Each front wheel of our harvesting cart hangs on a head that is clamped to a 65 x 65 x 3 tube, corner radius 6. We need the clamp's outer half, 120 a year. The inner half is fixed to the head and takes seven M8 bolts that pass above and below the tube.

Datum is the kingpin's axis along the tube and the tube's middle in height; forward is minus. Bolts above, at +37: 0, −65, −130, −195. Below, at −37: +35, −65, −195. Each is tightened to 8 kN.

The wheel pushes up with about 1 kN. If it is blocked, it drags back with 2.7 kN at the ground, 507 below the tube's middle. The tyre's top is 87 below that middle, and another clamp begins at −255. Mud and rain.

The part only has to press on the tube's flat side and tie seven bolts together, so it is a flat plate, laser-cut from S355, tumbled and zinc-plated.

The bolts pull at 37, but the tube's flat ends at 26.5, so the plate bends over a lever of 10.5. An end bolt has about 47 of plate to work on: 8,000 × 10.5 / (47 × 6² / 6) = 298 MPa at 6 thick. At 5 thick it would be 429 MPa, above the yield of 355.

The plate is 260 x 97, from −210 to +50. That leaves 15 beyond the end bolts and 11.5 above and below the rows. It clears the tyre by 39 and the next clamp by 45.

Holes of 9 suit M8. The bolts pass 0.5 from the tube, so if a blocked wheel tilts the clamp on the tube, they meet the tube and stop it. The plate is the same from both faces and fits either side of the cart.

The model, in CadQuery:

```python
"""Outer head cheek."""

import cadquery as cq

CLEAR = {3: 3.4, 4: 4.5, 5: 5.5, 6: 6.6, 8: 9, 10: 11, 12: 13.5}
KINGPIN_Y = -1060
CHEEK_T, CHEEK_HIGH, CLAMP_RISE = 6, 97, 37
HEAD_CHEEK_Y, HEAD_BOLTS = (-1270, -1010), [(-1125, CLAMP_RISE), (-1190, CLAMP_RISE), (-1255, CLAMP_RISE), (-1125, -CLAMP_RISE), (-1255, -CLAMP_RISE), (-1025, -CLAMP_RISE)]
HEAD_BOX_BOLT = (KINGPIN_Y, CLAMP_RISE)  # the bolt at the kingpin's axis; its nut is welded to the clamp's inner half, inside the head


front, rear = HEAD_CHEEK_Y
head_cheek_holes = (
    cq.Workplane("YZ")
    .pushPoints([(y - KINGPIN_Y, z) for y, z in (*HEAD_BOLTS, HEAD_BOX_BOLT)])
    .circle(CLEAR[8] / 2)
    .extrude(CHEEK_T, both=True)
)
cheek = (
    cq.Workplane("YZ", origin=(0, (front + rear) / 2 - KINGPIN_Y, 0))
    .rect(rear - front, CHEEK_HIGH)
    .extrude(CHEEK_T / 2, both=True)
    .edges("|X")
    .fillet(8)
    .cut(head_cheek_holes)
)

result = cheek
```
